We need a pivot pin for the finger linkage of a prosthetic hand, eight to a hand and 4,800 a year.

It joins two flat steel links, each 1.2 mm thick with a 2.0 mm hole, and must hold their inner faces 7.6 mm apart. Between them it turns in a part 7.4 mm wide: an aluminium post with a 2.55 mm hole, or a moulded finger segment with a 2.65 mm hole, which is forked there into two cheeks 1.35 mm thick, 7.4 over both. The links must not pinch that part, and must not turn on the pin.

The whole assembly moves inside a channel 11.2 mm wide, so nothing may stand far out. The two links together pull with up to 250 N. The joint is never taken apart, and sweat may reach it.

With 0.6 mm of room beyond each link there is no space for a screw head or a clip, and the joint stays closed for life. So the pin is riveted: both 2.0 mm ends are spun over the links into heads only 0.3 mm high. Over all it measures 10.6 mm in the 11.2 mm channel.

Between the ends is a shoulder 2.5 mm across and 7.6 long. It sets the distance of the links, so riveting cannot squeeze them onto the 7.4 mm part, and it is the surface that turns.

Spinning needs a ductile metal and sweat a stainless one, hence 304, turned from bar. The model shows the pin riveted; it is turned with plain 2.0 mm ends 1.7 mm long, 11.0 over all, which hold the metal for the heads. At 250 N each end shears at 125 / 3.14 = 40 MPa. In the post the shoulder bends at about 210 MPa if the load spreads evenly, and in the segment's cheeks at about 110, so the bar should be cold drawn and not soft.

The model, in FreeCAD:

```python
"""Link pin as riveted: both ends are spun over the cross links. It is turned with plain, longer ends."""

import FreeCAD as App
import Part
from FreeCAD import Vector

PIN_SEAT = 2
RIVET_D = 2.5
RIVET_HEAD = (2.9, 2.3, 0.3)
LINK_T = 1.2
LINK_SPAN = 10

(foot, crown, high), face = RIVET_HEAD, LINK_SPAN / 2
shoulder = face - LINK_T

# A shoulder that keeps two cross links apart, with a seat and a head at both ends
body = Part.makeCylinder(RIVET_D / 2, 2 * shoulder, Vector(0, 0, -shoulder))
seats = Part.makeCylinder(PIN_SEAT / 2, LINK_SPAN, Vector(0, 0, -face))
top_head = Part.makeCone(foot / 2, crown / 2, high, Vector(0, 0, face), Vector(0, 0, 1))
bottom_head = Part.makeCone(foot / 2, crown / 2, high, Vector(0, 0, -face), Vector(0, 0, -1))

result = body.multiFuse([seats, top_head, bottom_head]).removeSplitter()
Part.show(result)
```
